- Needed: 1,000 a year, for an electric gripper. The part closes the front of its head and keeps two sliding racks down in their channels.
- Centre of the head is the datum; x is the jaws' way, y lies across.
- Head: 63 mm round with flats 44 mm apart, at y = ±22 mm; the edges between round and flats are rounded to 10 mm. M2.5 threads at x = ±12, y = ±19 mm.
- First rack: its top runs 0.05 mm under the plate, from y = 6.4 to 16 mm. A post on it, y = 9 to 16 mm, passes the plate; it reaches from x = −5.5 to 7.5 mm when shut and moves out 18.5 mm. The second rack is the same, turned by 180°.
- Fingers start 1.8 mm above the head, reach to y = ±16 mm and must not rub.
- Each finger presses with 50 N, 33 mm above its rack's middle. This lifts the rack's inner end with about 50 N.
- Grease and dust.

The fingers leave 1.8 mm, so the plate may be 1.5 mm thick. In that thickness it must resist both bending and rubbing steel, which points to tempered spring strip. The heads of its screws stand higher than the fingers' undersides, but at 4.7 mm wide they begin at y = 16.65 mm, 0.65 mm outside the fingers.

Each post gets a slot 7.6 mm wide, 0.3 mm clear a side, that begins at x = −6 mm. The post's end travels to 26 mm, and at y = 16 mm the head ends at 27 mm. A closed slot would leave a sliver there, so the slots run out through the edge.

Beside the slot the plate still covers 2.3 mm of the rack's toothed side, along its whole length, and that holds it down even when fully open. The lift of 50 N acts up to 15 mm from the nearest screw: 750 N mm over 20 × 1.5² / 6 = 7.5 mm³ gives 100 MPa, little for this steel.

It is flat, cut by laser, then tumbled and blackened.

The model, in CadQuery:

```python
"""Face plate."""

import math
import cadquery as cq


def both_sides(*points):
    return tuple((x, side * y) for x, y in points for side in ((1, -1) if y else (1,)))


GRIPPER = 63
GRIPPER_FLATS = 44
GRIPPER_CORNER = 10
HEAD_TOP = 93.5
FACE_TOP = 95
POST_START = -5.5
GUIDE = (9, 16)
GUIDE_MIDDLE = sum(GUIDE) / 2
FACE_SCREWS = both_sides((-12, 19), (12, 19))
BOTH_JAWS = (0, 180)


def corner_centre(half):
    """The centre of the rounded edge between the round body and a flat."""
    y = half - GRIPPER_CORNER
    return math.sqrt((GRIPPER / 2 - GRIPPER_CORNER + 0.2) ** 2 - y**2), y


def flat_outline(half):
    """What is taken off one side of the round body to leave a flat with rounded edges."""
    x, y = corner_centre(half)
    grow = 1 + GRIPPER_CORNER / math.hypot(x, y)
    middle = (math.pi / 2 + math.atan2(y, x)) / 2
    arc_x = x + GRIPPER_CORNER * math.cos(middle)
    arc_y = y + GRIPPER_CORNER * math.sin(middle)
    return (
        cq.Workplane("XY")
        .moveTo(-x, half)
        .lineTo(x, half)
        .threePointArc((arc_x, arc_y), (x * grow, y * grow))
        .lineTo(36, 40)
        .lineTo(-36, 40)
        .lineTo(-x * grow, y * grow)
        .threePointArc((-arc_x, arc_y), (-x, half))
        .close()
    )


thickness = FACE_TOP - HEAD_TOP

plate = (
    cq.Workplane("XY")
    .circle(GRIPPER / 2)
    .extrude(thickness)
    .pushPoints(FACE_SCREWS)
    .circle(1.35)
    .cutThruAll()
)

flat = flat_outline(GRIPPER_FLATS / 2).extrude(thickness)
guide = (
    cq.Workplane("XY")
    .box(GRIPPER, GUIDE[1] - GUIDE[0] + 0.6, thickness, centered=(False, True, False))
    .translate((POST_START - 0.5, GUIDE_MIDDLE, 0))
)
for side in BOTH_JAWS:
    plate = plate.cut(flat.rotate((0, 0, 0), (0, 0, 1), side))
    plate = plate.cut(guide.rotate((0, 0, 0), (0, 0, 1), side))

result = plate
```
